A robot's shoulder turns between two upright cheeks. Beside the right cheek hangs a loop of thin cables that rolls with every stroke. This part shields the loop from behind. Dimensions are from the shoulder axis and from the cheek's flat inner face.

- Cover the motor cables, which run 61 to 83 mm from the cheek, from 250 to 40 mm below the axis.
- The cheek has two through-tapped M8 holes, 130 mm behind the axis, 170 and 220 mm below it. Its rear edge is about 180 mm behind the axis.
- A reducer of 142 mm radius round the axis stands out of the cheek.
- A cable guard of 232 mm radius turns round the axis, 21 to 88 mm from the cheek.
- Stop horns sweep past, 91 mm and more from the cheek.
- Coolant mist and chips; no load but knocks.
- 1,000 a year.

The duct only has to keep chips and hands off the cables, so 3 mm DC01 sheet is enough, laser-cut, bent once, tumbled and painted.

One leaf, 130 × 230 mm, lies on the cheek and reaches past its rear edge. It has two 9 mm holes for the M8 screws. The other leaf turns inward behind the loop. It is 86 mm wide, which covers the motor cables to 83 mm, though not the thin earth wire beside them, and stays 5 mm short of the stop horns.

The rear leaf's inner face is 235 mm behind the axis, and its top edge 28 mm below it. There it clears the turning guard by nearly 5 mm.

A square upper front corner would run into the reducer. It is cut off at a slant that stays 151 mm from the axis, 9 mm clear of the case. The bend's inner radius is 3 mm, equal to the sheet.

The part in build123d (millimetres):

```python
"""Cable duct, drawn where it sits in the robot: x forward, z up, the shoulder axis along y at x = 180, z = 1000, the cheek's inner face at y = -130."""

from build123d import *

CHEEK_IN = 130
CHEEK_OUT = 200
DUCT_SCREWS = ((50, 780), (50, 830))
SHEET, SHEET_BEND = 3, 3
DUCT_X, DUCT_WIDTH, DUCT_Z = -58, 86, (742, 972)
DUCT_SIDE = ((72, DUCT_Z[0]), (72, 880), (24, DUCT_Z[1]))


def outline(corners):
    """A polygon of corners (x, y) or (x, y, radius)."""
    with BuildSketch() as sketch:
        Polygon(*[corner[:2] for corner in corners], align=None)
        for x, y, radius in (corner for corner in corners if len(corner) == 3):
            fillet(sketch.vertices().sort_by_distance((x, y, 0))[0], radius)
    return sketch.face()


corner, outer = (DUCT_X, -CHEEK_IN), SHEET_BEND + SHEET
x, y = corner
with BuildPart() as part:
    extrude(Plane.XY.offset(DUCT_Z[0]) * outline(((x, y, outer), (DUCT_SIDE[0][0], y), (DUCT_SIDE[0][0], y + SHEET), (x + SHEET, y + SHEET, SHEET_BEND), (x + SHEET, y + DUCT_WIDTH), (x, y + DUCT_WIDTH))), DUCT_Z[1] - DUCT_Z[0])
    with BuildSketch(Plane.XZ):
        Polygon(DUCT_SIDE[1], (DUCT_SIDE[1][0], DUCT_Z[1]), DUCT_SIDE[2], align=None)
        with Locations(*DUCT_SCREWS):
            Circle(4.5)
    extrude(amount=CHEEK_OUT, mode=Mode.SUBTRACT)

result = part.part
```
